The chest of a friendly home robot is a visible white shell that holds a touch panel. It closes against a back shell.

Datum: floor level on the neck axis; x sideways, z up.
- Joint with the back: the vertical plane through the datum. The back's lip stands 1.5 mm ahead of it. 4.2 mm screws come from behind at (x, z) ±70, 770; ±72, 574; ±14, 526, with seats 32, 26 and 23 mm ahead.
- Panel: 165 × 104 × 5 mm, visible area 154 × 92 mm centred at z 711, 78 mm ahead, leaning back 10°. Its body is centred 3 mm lower and lies against the inside of the wall.
- Two panel clamps: 2.9 mm screws at x ±46, z 649 and 767. Sensor board: the same at x ±28, z 767.
- The board's presence sensor looks out at z 767 (10.4 mm); microphones listen at x ±15, z 768, through 6 mm gaskets.
- The head, up to 82 mm in radius, needs a free ball of 84 mm radius centred at z 853. Arm brackets pass 28 mm openings at z 745. Legs end at z 499, x ±66, as ovals 67 mm wide and 73 mm deep.
- Finger presses up to 20 N; wiped clean.
- 2,000 a year.

A smooth, closed form with many fixing points, 2,000 times a year, points to one injection moulding in white ABS. The wall is 2.5 mm throughout.

Chest, belly and hips narrow forward from the joint plane, so the mould opens straight ahead. The panel leans 10°, but I cut its window along the opening direction and not square to the glass; that saves a slide. A recess 0.5 mm deep frames the window by 3 mm. Its edge follows the opening direction too: square to the glass, the lower edge would overhang by 0.5 × tan 10° = 0.09 mm and scrape as the mould opens.

All six bosses for clamps and board end on one plane, 56 mm ahead of the joint, so everything is screwed in from the same side. The six bosses for the back shell's screws are cored and tapered by 0.6°. The boss roots are too heavy for a glossy front: about 3.2 mm of plastic round the cores of these six, and 2.1 to 2.4 mm round the others. Behind a 2.5 mm wall, more than about 1.5 mm leaves sink marks. With only 1.5 mm round its 3.3 mm core, a boss for the back's screws would be 6.3 mm across, 1.5 times the screw where twice is usual, and could split. So the bosses keep their size, and a groove 0.75 mm deep and about 1.5 mm wide rings every root. That lessens the sink but doesn't end it, so the outside has a fine matt grain (VDI 3400, grade 24) and no gloss; the shallow marks that are left hardly show on it, and it still wipes clean. I ask the designers of the back and of the robot's other white shells for the same grain, so that they match.

The two lower clamp bosses are 30 mm deep and cored through to the wall; a core of 23 mm would leave them a solid root 6.6 mm thick. A plain 2.3 mm core pin, 30 mm long, would be 13 times as long as thick and would bend. So the first 7.5 mm of those two holes widen to 3.4 mm, which leaves 23 mm of thin pin, 10 times its thickness; their screws are 16 mm long, and bite 16 − 2 − 7.5 = 6.5 mm beyond the 2 mm clamp and the wide mouth. The upper clamp bosses and the board's take 9.5 mm screws: they are only 9.6 mm deep, and a 16 mm screw would strike the front wall. Two short tubes, 6 mm across, meet the microphone gaskets and lead sound from the front holes. The 2.4 mm dot above the sensor, at z 775.5, is blind and 0.5 mm deep. The board ends at z 773, so an open hole there would have nothing behind it, and a wet cloth could drip onto the board.

A rebate 1.8 mm deep along the joint takes the back shell's lip and keeps the outer surfaces level. The neck opening follows the head's ball. A shallow ring seam marks the belly.

The part in CadQuery (millimetres):

```python
"""Torso front."""

import math
import cadquery as cq

X, Y, Z = cq.Vector(1, 0, 0), cq.Vector(0, 1, 0), cq.Vector(0, 0, 1)
SIDES = (1, -1)  # the robot's left (+x), then its right


def tan(degrees):
    return math.tan(math.radians(degrees))


def paired(*points):
    """Each point and its mirror image across the middle plane."""
    return [cq.Vector(s * p[0], *p[1:]) for p in points for s in SIDES]


WALL = 2.5
DRAFT = 1.5
PIN_DRAFT = 0.6
LIP_HEIGHT, LIP_PLAY = 1.5, 0.15
SEAM_WIDTH, SEAM_DEPTH = 1.2, 0.5
GROOVE_WIDTH, GROOVE_DEPTH = 2, 0.75  # round a boss's root; draft takes up to 0.7 of the width
HEAD_Z = 853
LEG_X = 66
SHOULDER_Z = 745
LEG_TOP, THIGH = 499, (33.3, 36.4)
CHEST_RIM = [(0, 562), (40, 564), (74, 576), (93, 605), (97, 650), (98, 705), (98, 750), (96, 782), (81, 804), (46, 811), (0, 812)]
CHEST_FACE = [(0, 632), (32, 632), (60, 634), (79, 642), (86, 665), (86, 710), (86, 748), (82, 765), (68, 772), (40, 774), (0, 774)]
CHEST_BACK = [(0, 602), (28, 603), (52, 608), (66, 626), (72, 660), (77, 705), (81, 744), (82, 773), (71, 791), (40, 797), (0, 798)]
CHEST_SLOPES = (0, 0, 0, 0, 0, 0, 0, 0.5, 1, 1, 1)  # the shoulders slope down to the front
CHEST_DEPTH, CHEST_LEAN, BACK_DEPTH = 78, 10, 68
COLLAR_ROWS = [(z, 0, half, front, back, 2.45, 2.3) for z, half, front, back in
               ((-20, 74, 34, 30), (-12, 74, 37, 30), (-7, 73, 39, 30), (-3, 71.5, 39.5, 29), (0.5, 68, 37, 26), (2.5, 61, 30, 20), (3.5, 48, 16, 12))]
COLLAR_AT, COLLAR_LEAN, NECK_ROOM = (0, -30, 797), 22, 84  # the head swings within a ball of that radius
HIP_RIM = [(0, 503), (32, 505), (66, 507), (95, 510), (106, 525), (107, 552), (101, 590), (84, 628), (50, 650), (0, 655)]
HIP_FRONT, HIP_BACK, HIP_EDGE = 60, 54, 30
BELLY_Z, BELLY_R, BELLY_DEPTH, BELLY_EDGE, BELLY_SEAM_R = 580, 56, 91, 30, 44
SCREEN_Z, SCREEN_WINDOW = 711, (154, 92)
SCREW_SEATS = {2.2: (1.7, 4.8, 2.6, 5.5), 2.9: (2.3, 6, 3.4, 7), 3.5: (2.8, 7, 4, 8.4), 4.2: (3.3, 8.4, 4.6, 9.6)}
FRAME_X = 88
SHOULDER_PORT = 28
TORSO_SCREWS = paired((70, -32, 770), (72, -26, 574), (14, -23, 526))
SCREEN = cq.Plane(origin=(0, -CHEST_DEPTH, SCREEN_Z), xDir=(1, 0, 0), normal=(0, -1, tan(CHEST_LEAN)))
BEZEL = 3
CHEST_SEAT_Y = -56
CLAMP_X = 46
CLAMP_Z = (649, 767)
CLAMP_MOUTH = 7.5  # of the lower two bosses, whose screws are 16 long
CLAMP_SCREWS = paired(*((CLAMP_X, CHEST_SEAT_Y, z) for z in CLAMP_Z))
SENSOR_Z, SENSOR_D, MIC_X, MIC_Z, DOT_Z, DOT_D = 767, 10.4, 15, 768, 775.5, 2.4
MIC_HEIGHT, MIC_GASKET = 2.2, (6, 3, 1)  # the gasket is 1.5 thick before it is squeezed
MIC_TUBES = paired((MIC_X, CHEST_SEAT_Y - MIC_HEIGHT - MIC_GASKET[2], MIC_Z))
CHEST_BOARD_SCREWS = paired((28, CHEST_SEAT_Y, SENSOR_Z))


def lofted(rings, inset, spacing=None):
    """A smooth solid with flat ends through closed rings of points, moved inward by inset all over."""
    count, last, wires = len(rings[0]), len(rings) - 1, []
    for i, ring in enumerate(rings):
        before, after, points = rings[max(i - 1, 0)], rings[min(i + 1, last)], []
        end = (ring[count // 3] - ring[0]).cross(ring[2 * count // 3] - ring[0]).normalized() * (-1 if i else 1)
        for k, point in enumerate(ring):
            behind, ahead = point - ring[k - 1], ring[(k + 1) % count] - point
            along = behind * (1 / behind.Length**2) + ahead * (1 / ahead.Length**2)
            inward = (after[k] - before[k]).cross(along).normalized()
            if i in (0, last):
                inward = (inward + end) * (1 / (1 + inward.dot(end)))
            points.append(point + inward * inset)
        edge = cq.Edge.makeSpline(points, periodic=True, parameters=spacing or list(range(count + 1)))
        wires.append(cq.Wire.assembleEdges([edge]))
    return cq.Workplane(obj=cq.Solid.makeLoft(wires))


def even(rows, count):
    """Rows at even steps, on curves that pass through the given ones and never overshoot them."""
    steps = [math.hypot(b[0] - a[0], max(abs(v - u) for u, v in zip(a[1:5], b[1:5]))) for a, b in zip(rows, rows[1:])]
    rates = [[(v - u) / h for u, v in zip(a, b)] for a, b, h in zip(rows, rows[1:], steps)]
    slopes = [rates[0], *([2 * p * q / (p + q) if p * q > 0 else 0 for p, q in zip(a, b)] for a, b in zip(rates, rates[1:])), rates[-1]]
    out = []
    for i in range(count):
        s, k = i * sum(steps) / (count - 1), 0
        while k < len(steps) - 1 and s > steps[k]:
            s, k = s - steps[k], k + 1
        t, h = s / steps[k], steps[k]
        out.append([(1 + 2 * t) * (1 - t) ** 2 * a + t * (1 - t) ** 2 * h * p + t * t * (3 - 2 * t) * b + t * t * (t - 1) * h * q
                    for a, b, p, q in zip(rows[k], rows[k + 1], slopes[k], slopes[k + 1])])
    return out


def oval_point(turn, fullness):
    """A point of the unit superellipse."""
    c, s = math.cos(turn), math.sin(turn)
    r = (abs(c) ** fullness + abs(s) ** fullness) ** (-1 / fullness)
    return r * c, r * s


def column(rows, inset, count):
    """An upright loft through oval rows."""
    rings = []
    for z, y, half, front, back, full_front, full_back in even(rows, count):
        rings.append([])
        for turn in (math.radians(a) for a in range(90, 450, 10)):
            depth, fullness = (back, full_back) if math.sin(turn) > 0 else (front, full_front)
            u, v = oval_point(turn, fullness)
            rings[-1].append(cq.Vector(u * half, y + v * depth, z))
    return lofted(rings, inset)


def drawn_in(outline, edge):
    """The outline, smaller by edge on all four sides."""
    wide, low, high = max(x for x, _ in outline), outline[0][1], outline[-1][1]
    return [(x * (1 - edge / wide), low + edge + (y - low) * (1 - 2 * edge / (high - low))) for x, y in outline]


def cushion(rim, below, above, inset, seam=0, slopes=None):
    """A body that is widest at its rim, in the XY plane, and rounds off with draft to a flat face (x, y, z) below and above; slopes flatten the upper flanks."""
    def closed(half):
        ring = [cq.Vector(*p) for p in half] + [cq.Vector(-p[0], *p[1:]) for p in half[-2:0:-1]]
        return ring[seam:] + ring[:seam]

    def flank(start, end, slope, t):
        rise, run = Z * end.z, end - Z * end.z - start
        straight = (1 - min(1.1 * run.Length / rise.Length, 0.5)) * (1 - 0.7 * slope)
        first = start + rise * straight + run.normalized() * (rise.Length * straight * tan(DRAFT))
        second = end - run * (0.6 - 0.4 * slope) - rise.normalized() * (run.Length * 0.03)
        return start * (1 - t) ** 3 + first * (3 * t * (1 - t) ** 2) + second * (3 * t * t * (1 - t)) + end * t**3

    rim, stations = closed(rim), [(k / 12) ** 1.2 for k in range(1, 13)]
    full, flat = [0] * len(rim), [p.y for p in closed([(0, slope) for slope in slopes or [0] * len(above)])]
    lower, upper = ([[flank(*ends, t) for ends in zip(rim, closed(face), shares)] for t in stations] for face, shares in ((below, full), (above, flat)))
    spacing = [0]
    for a, b in zip(rim, rim[1:] + rim[:1]):
        spacing.append(spacing[-1] + (b - a).Length)
    return lofted([*lower[::-1], rim, *upper], inset, spacing)


def level(outline, z):
    return [(x, y, z) for x, y in outline]


def upright(body):
    """The body, turned from the XY plane to the XZ plane, with its top to the front."""
    return body.rotate((0, 0, 0), (1, 0, 0), 90)


def chest_skin(inset):
    face = [(x, z, CHEST_DEPTH + (SCREEN_Z - z) * tan(CHEST_LEAN)) for x, z in CHEST_FACE]
    return upright(cushion(CHEST_RIM, level(CHEST_BACK, -BACK_DEPTH), face, inset, len(CHEST_RIM) - 1, CHEST_SLOPES))


def belly_skin(inset):
    rim = [(BELLY_R * math.sin(k * math.pi / 6), BELLY_Z - BELLY_R * math.cos(k * math.pi / 6)) for k in range(7)]
    face = drawn_in(rim, BELLY_EDGE)
    return upright(cushion(rim, level(face, -BELLY_EDGE), level(face, BELLY_DEPTH), inset))


def torso_skin(inset):
    hip_face = drawn_in(HIP_RIM, HIP_EDGE)
    hips = upright(cushion(HIP_RIM, level(hip_face, -HIP_BACK), level(hip_face, HIP_FRONT), inset, len(HIP_RIM) - 1))
    # the collar: a soft ring that sinks into the shoulders
    collar = column(COLLAR_ROWS, inset, 16).rotate((0, 0, 0), (1, 0, 0), COLLAR_LEAN).translate(COLLAR_AT)
    # the legs end under these stubs, and so come off alone
    stubs = (
        cq.Workplane("XY", origin=(0, 0, LEG_TOP - 10 + inset))
        .pushPoints([(s * LEG_X, 0) for s in SIDES])
        .ellipse(THIGH[0] - inset, THIGH[1] - inset)
        .extrude(60 - 2 * inset)
    )
    return chest_skin(inset).union(hips).union(belly_skin(inset)).union(collar).union(stubs)


def peg(at, way, d, length, draft=0):
    """A round peg from at along way, which widens by its draft."""
    if draft:
        return cq.Solid.makeCone(d / 2, d / 2 + length * tan(draft), length, at, way)
    return cq.Solid.makeCylinder(d / 2, length, at, way)


def together(solids):
    return cq.Workplane(obj=cq.Compound.makeCompound(solids))


def reach(body, at, way):
    """How far it is from a point inside a solid to its surface."""
    inside = cq.Edge.makeLine(at, at + way * 300).intersect(body.val())
    distances = [(v.Center() - at).dot(way) for v in inside.Vertices()]
    return min(d for d in distances if d > 1e-4)


def add_bosses(body, room, core, spots, way, screw, mouth=0):
    """Cored screw bosses from their end faces at spots along way to the wall, with a groove round each root; a wide mouth shortens the thin part of a long core.

    The room ends at the inside of the wall, the core at its middle."""
    pilot, outside, clearance = SCREW_SEATS[screw][:3]
    depths = [reach(room, at, way) for at in spots]
    # round pockets are sunk in the wall first, and the bosses leave a ring of each
    pockets = together([peg(at, way, outside + 2 * GROOVE_WIDTH, depth + outside, -PIN_DRAFT) for at, depth in zip(spots, depths)])
    body = body.cut(pockets.intersect(room.translate(way * GROOVE_DEPTH)))
    bosses = together([peg(at, way, outside, depth + outside, PIN_DRAFT) for at, depth in zip(spots, depths)])
    body = body.union(bosses.intersect(core))
    if mouth:
        body = body.cut(together([peg(at, way, clearance, mouth, -PIN_DRAFT) for at in spots]))
    return body.cut(together([peg(at + way * mouth, way, pilot, min(depth - mouth, 10 * pilot), -PIN_DRAFT) for at, depth in zip(spots, depths)]))


def screen_prism(width, height, corner, offset, way):
    """A rounded rectangle parallel to the screen, extruded along way."""
    face = cq.Face.makeFromWires(cq.Workplane(SCREEN).workplane(offset=offset).rect(width, height).val())
    return cq.Solid.extrudeLinear(face.fillet2D(corner, face.Vertices()), way)


FRONT = -Y

torso_room, torso_core = torso_skin(WALL), torso_skin(WALL / 2)
chest_room, chest_core = chest_skin(WALL), chest_skin(WALL / 2)

# the front half of the shell, with a rebate along its rim
torso = torso_skin(0).cut(torso_room).intersect(cq.Workplane("XZ").rect(2000, 2000).extrude(1000))
outline = cq.Face.makePlane(2000, 2000, (0, 0, 0), FRONT).intersect(torso_skin(WALL / 2 - LIP_PLAY).val())
torso = torso.cut(together([cq.Solid.extrudeLinear(face, FRONT * (LIP_HEIGHT + 2 * LIP_PLAY)) for face in outline.Faces()]))
leg_plane = cq.Plane(origin=(0, 0, LEG_TOP + 1), xDir=(1, 0, 0), normal=Z - FRONT * tan(PIN_DRAFT))
torso = torso.intersect(cq.Workplane(leg_plane).rect(2000, 2000).extrude(1000))

# the room of the head and of the shoulder brackets
torso = torso.cut(cq.Workplane("XY", origin=(0, 0, HEAD_Z)).sphere(NECK_ROOM, direct=X))
torso = torso.cut(together([peg((s * FRAME_X, 0, SHOULDER_Z), X * s, SHOULDER_PORT, 80) for s in SIDES]))

seam = (
    cq.Workplane("XZ", origin=(0, -HIP_FRONT, BELLY_Z))
    .circle(BELLY_SEAM_R)
    .circle(BELLY_SEAM_R - SEAM_WIDTH)
    .extrude(BELLY_DEPTH)
    .cut(belly_skin(SEAM_DEPTH))
    .cut(chest_skin(-SEAM_DEPTH))
)
torso = torso.cut(seam)

bezel = [size + 2 * BEZEL for size in SCREEN_WINDOW]
torso = torso.cut(screen_prism(*bezel, BEZEL, -SEAM_DEPTH, FRONT * 2))  # the way the mould opens
torso = torso.cut(screen_prism(*SCREEN_WINDOW, 1, 0, Y * (WALL + 1)))

torso = torso.cut(peg((0, CHEST_SEAT_Y, SENSOR_Z), FRONT, SENSOR_D, 20))
dot = cq.Workplane(obj=peg((0, CHEST_SEAT_Y, DOT_Z), FRONT, DOT_D, 20)).cut(chest_skin(SEAM_DEPTH))
torso = torso.cut(dot)  # a blind dot
tubes = together([peg(at, FRONT, MIC_GASKET[0], 12, PIN_DRAFT) for at in MIC_TUBES])
torso = torso.union(tubes.intersect(chest_core))  # sound tubes
torso = torso.cut(together([peg(at, FRONT, DOT_D + 0.2, 12, -PIN_DRAFT) for at in MIC_TUBES]))

torso = add_bosses(torso, torso_room, torso_core, TORSO_SCREWS, FRONT, 4.2)
torso = add_bosses(torso, chest_room, chest_core, CLAMP_SCREWS[2:] + CHEST_BOARD_SCREWS, FRONT, 2.9)
torso = add_bosses(torso, chest_room, chest_core, CLAMP_SCREWS[:2], FRONT, 2.9, CLAMP_MOUTH)

result = torso
```
